We need a rotating sleeve that keeps gear grease out of the cable passage through a robot's forearm joint. It turns ±165° at up to 72 rpm.

Measure along the axis from the ring gear's rear face, forward positive. This face is 88 mm across, and the toothed rim round it stands 10 mm further back.
- Gear bore 56 mm, from 0 to +17.5; forearm bore 56 mm, from +17.8 on. Another piece starts at +34.5.
- Eight M5 screws on a 68 mm circle clamp your part, then the gear, to the forearm, from behind, with 6 kN each. Heads are 8.5 mm across.
- A fixed 55 mm lip seal sits from -71 to -63, and is pushed on from behind with its cover. The cover's bore is 57 mm.
- A plastic guide, 49.8 mm outside, is glued inside. Its collar stops against your rear end at -74.

Grease outside, dry cables inside. 120 a year.

The seal needs a smooth, round track and the screw heads need a firm seat, so the sleeve is steel C45, turned from thick tube. Under each head, 6 kN on 33 mm² is about 180 MPa, which would be hard on a soft metal.

The tube runs from -74 to +34 with a 50 mm bore for the guide. The track is ground to 55 mm from -72 to -58, so it covers the whole seal. Behind it a 2 mm taper falls to 53.4 mm. That alone does not open the lip safely: the lead-in for a 55 mm seal should start at 51 mm, which would leave a wall of only 0.5 mm here. So before the guide is glued in, a plug with a smooth cone from 51 to 53.4 mm sits in the bore while the cover slides on. The wall at the track is 2.5 mm. Plain C45 has only about 200 HB, and a lip seal's track should have at least 45 HRC, or the lip wears a groove in it. So the track is induction-hardened to 50 HRC before it is ground, and the grinding also takes off what the heat has warped.

A flange 80 mm across and 3 mm thick lies on the gear's rear face, with eight 5.5 mm holes. Ahead of it the outside is 55.96 mm. That length enters both 56 mm bores, centres the track and bridges the joint between gear and forearm. Its play of 0.04 mm would let grease creep through to the cables, so this length and the flange's front face are degreased and coated with liquid gasket as the sleeve goes in. The forearm's bore gets a thin coat too, because the gear's bore wipes the sleeve's front end on the way. There the gasket also stops grease that comes along the screws. The finished tube is blackened against rust.

The part in build123d (millimetres):

```python
"""Seal tube of the forearm joint (J4). z points forward, and the ring gear's rear face lies at z = 156."""

import math
from collections import namedtuple
from build123d import *

LEAD = 0.6  # lead-in chamfer of seats and spigots
DOWN = (0, 0, -1)
FAR = (0, 1, 0)
FRONT = (1, 0, 0)
BACK = (-1, 0, 0)
CUT = Mode.SUBTRACT


def facing(way, x=0, y=0, z=0):
    """A place at x, y, z whose own z points that way."""
    return Plane((x, y, z), x_dir=FAR if way in (FRONT, BACK) else FRONT, z_dir=way).location


def polar(r, angle):
    return r * math.cos(math.radians(angle)), r * math.sin(math.radians(angle))


def circle_of(place, d, count, start=0):
    return [place * Pos(*polar(d / 2, start + 360 * k / count)) for k in range(count)]


def block(x, y, z, r=0, along=Axis.Z):
    """A box between the pairs x, y and z, with its edges along one axis rounded."""
    box = Solid.make_box(x[1] - x[0], y[1] - y[0], z[1] - z[0], Plane((x[0], y[0], z[0])))
    return box.fillet(r, box.edges().filter_by(along) if along else box.edges()) if r else box


def rod(place, d, length):
    return Solid.make_cylinder(d / 2, length, Plane(place))


def outline(points):
    """A face on XY through points (x, y) or (x, y, corner radius)."""
    face = Face(Wire.make_polygon([p[:2] for p in points]))
    for p in points:
        if len(p) > 2:
            face = face.fillet_2d(p[2], [face.vertices().sort_by_distance((*p[:2], 0))[0]])
    return face if face.normal_at().Z > 0 else -face


def spun(points, place=Location()):
    """The profile (r, z), turned about the place's z."""
    return Solid.revolve(Plane(place * Rot(90, 0, 0)) * outline(points), 360, Axis(place.position, Plane(place).z_dir))


Cut = namedtuple("Cut", "kind places d deep other mouth pitch", defaults=(0, 0, 0))


def drilled(places, d, deep, point=False):
    return Cut("drill", places, d, deep, point)


PAD_CORNER = 10.5


def cutter(cut):
    """What one feature takes away, about its own place."""
    r, c, m = cut.d / 2, LEAD, cut.mouth
    if cut.kind == "pad":
        return block((-r, r), (-cut.other / 2, cut.other / 2), (0, cut.deep), PAD_CORNER)
    if cut.kind == "slot":
        half = cut.other / 2 - r
        return block((-half, half), (-r, r), (0, cut.deep)) + [rod(Pos(x, 0), cut.d, cut.deep) for x in (-half, half)]
    if cut.kind == "spigot":
        R = cut.other / 2
        return spun([(r, 0), (R, 0), (R, cut.deep), *([(r - c, cut.deep), (r - c, m), (r, m - c)] if m else [(r, cut.deep)])])
    if cut.kind in ("seat", "spot", "lead"):
        return spun([(0, 0), (r, 0), *([(r, m - c), (r + c + 0.1, m + 0.1), (r, m + 0.1)] if m else []), (r, cut.deep), (0, cut.deep)])
    if cut.kind == "tap" and not cut.other:
        core, floor = r - cut.pitch / 2, -(m or cut.deep + 2 * cut.pitch)
        return spun([(0, floor - bool(m) * core * math.tan(math.radians(31))), (core, floor), (core, -cut.deep), (r, -cut.deep), (r, 0.5), (0, 0.5)])
    if cut.kind == "drill" and cut.other:
        return spun([(0, -cut.deep - r * math.tan(math.radians(20))), (r, -cut.deep), (r, 0.5), (0, 0.5)])
    return rod(Pos(0, 0, -cut.deep), cut.d, cut.deep + 0.5)


def machine(cuts):
    for cut in cuts:
        tool = cutter(cut)
        add([tool.moved(p) for p in cut.places], mode=CUT)


J4_REAR_SEAL = (55, 72, 8)
# The track is induction-hardened to 50 HRC and then ground. The flange's front face and all the outside ahead of it get liquid gasket
J4_TUBE_X, J4_TUBE_FLANGE, J4_TRACK = (82, 190), (153, 156), J4_REAR_SEAL[0] / 2
J4_TUBE = [(25, J4_TUBE_X[0]), (26.7, J4_TUBE_X[0]), (J4_TRACK, J4_TUBE_X[0] + 2), (J4_TRACK, J4_TUBE_X[0] + 16), (27.7, J4_TUBE_X[0] + 17), (27.7, J4_TUBE_FLANGE[0]), (40, J4_TUBE_FLANGE[0]), (40, J4_TUBE_FLANGE[1]), (27.98, J4_TUBE_FLANGE[1]),
           (27.98, J4_TUBE_X[1] - 0.6), (27.4, J4_TUBE_X[1]), (25, J4_TUBE_X[1])]
J4_TUBE_HOLES = circle_of(facing(DOWN, z=J4_TUBE_FLANGE[0]), 68, 8)
J4_TUBE_CUTS = [drilled(J4_TUBE_HOLES, 5.5, 4)]
profile = J4_TUBE
cuts = J4_TUBE_CUTS

with BuildPart() as piece:
    with BuildSketch(Plane.XZ):
        add(outline(profile))
    revolve(axis=Axis.Z)
    machine(cuts)

result = piece.part
```
